A corrugated conduit brings air tubes to a carriage that slides to and fro. This part holds the conduit's end fitting above the carriage.

- Datum: the first of two M4 threads in the carriage's flat top. The second is 16 mm behind it.
- The fitting has an M25 thread with an upright axis, 53 mm ahead of the datum and 27 mm outward. It seats 68 mm above the carriage's top. Its nut is 30 mm across flats.
- The tubes leave the fitting downward and need 50 mm of free height below its 11 mm long thread to bend away.
- A fixed beam runs 52 mm outward of the datum, beside the carriage's top.
- Load: a 50 N tug on the conduit in any direction, up to 30 mm above the seat.
- Quantity: 400 a year.

The fitting sits high and well to one side of its screws, with open space wanted below it. A Z-shaped strip does this with two bends: foot, riser and shelf.

The strip is 38 mm wide and 3 mm thick. The shelf has a 25.4 mm hole and leaves 65 mm beneath it, or 57 mm below the fitting's thread. The riser stands 32 mm from the fitting's axis, so the nut can turn.

The threads lie inward of the strip, so the foot has an ear on that side with two 4.5 mm holes. Its outer edge ends 46 mm from the datum, 6 mm short of the fixed beam.

A 50 N pull along the carriage's travel bends the riser's base with 50 x 95 = 4,750 N·mm. On a section modulus of 57 mm³ that is 83 MPa. An inward pull is worse, as only the ear holds the foot down: 50 x 96.5 = 4,825 N·mm on the ear's 30 mm wide root, or 45 mm³, is 107 MPa, still low for S355. Laser cutting and bending make it from one blank without welding.

The model, in build123d:

```python
"""Conduit bracket. X points back, Y outward and Z up; the datum, the first M4 thread at the carriage's top, is at (8, 61, 22)."""

from functools import cache
from build123d import *

SHEET = 1.5
BEND_R = 1.5
CLEAR = {3: 3.4, 4: 4.5, 5: 5.5, 6: 6.6, 8: 9, 10: 11}
ROD_Y = 80
CARRIAGE_H = 44
CONDUIT_AT = (-45, 88)
CONDUIT_Z = 90
CONDUIT_T = 3
PZ = (0, 0, 1)
BELOW = (Align.CENTER, Align.CENTER, Align.MAX)


def on(x, y, z, way=PZ, across=None):
    """A place on a face: its z axis points out of the face."""
    return Location(Plane((x, y, z), x_dir=across, z_dir=way))


DECK = CARRIAGE_H / 2
CONDUIT_SCREWS = [on(x, ROD_Y - 19, DECK + CONDUIT_T) for x in (CONDUIT_AT[0] + 53, CONDUIT_AT[0] + 69)]


def sunk(places, d, depth):
    """Flat-bottomed holes, from each place down its z axis."""
    with Locations(*places):
        Cylinder(d / 2, depth, align=BELOW, mode=Mode.SUBTRACT)


def outline(plane, corners):
    """A sketch through corners (u, v) or (u, v, radius)."""
    area = sum(a[0] * b[1] - b[0] * a[1] for a, b in zip(corners, [*corners[1:], corners[0]]))
    with BuildSketch(plane, mode=Mode.PRIVATE) as sketch:
        Polygon(*(corner[:2] for corner in corners[::1 if area > 0 else -1]), align=None)
        for u, v, *radius in corners:
            if radius:
                fillet(sketch.vertices().sort_by_distance((u, v, 0))[0], radius[0])
    return sketch.sketch


def folded(plane, line, thickness=SHEET, radius=BEND_R):
    """The section of a bent sheet: line is one face, and the metal lies to its left."""
    ways = [(Vector(b) - Vector(a)).normalized() for a, b in zip(line, line[1:])]
    near, far = [], []
    for point, before, after in zip(line, [ways[0], *ways], [*ways, ways[-1]]):
        shift = Vector(PZ).cross(before + after) * (thickness / (1 + before.dot(after)))
        turn = before.cross(after).Z
        radii = [(radius + thickness * (turn > 0),), (radius + thickness * (turn < 0),)] if abs(turn) > 1e-6 else [(), ()]
        near.append((*point, *radii[0]))
        far.append((point[0] + shift.X, point[1] + shift.Y, *radii[1]))
    return outline(plane, near + far[::-1])


def at_y(y):
    """A plane for sketches in x and z; it extrudes toward -y."""
    return Plane.XZ.offset(-y)


def at_z(z):
    return Plane.XY.offset(z)


@cache
def make_conduit_bracket():
    (x, y), t = CONDUIT_AT, CONDUIT_T
    with BuildPart() as part:
        extrude(folded(at_y(y), [(x - 21, CONDUIT_Z - t), (x + 32, CONDUIT_Z - t), (x + 32, DECK), (x + 76, DECK)], t, t), 19, both=True)
        extrude(outline(at_z(DECK), [(x + 46, y), (x + 46, y - 32, 3), (x + 76, y - 32, 3), (x + 76, y)]), t)
        sunk([on(x, y, CONDUIT_Z)], 25.4, t)
        sunk(CONDUIT_SCREWS, CLEAR[4], t)
    return part.part


result = make_conduit_bracket()
```
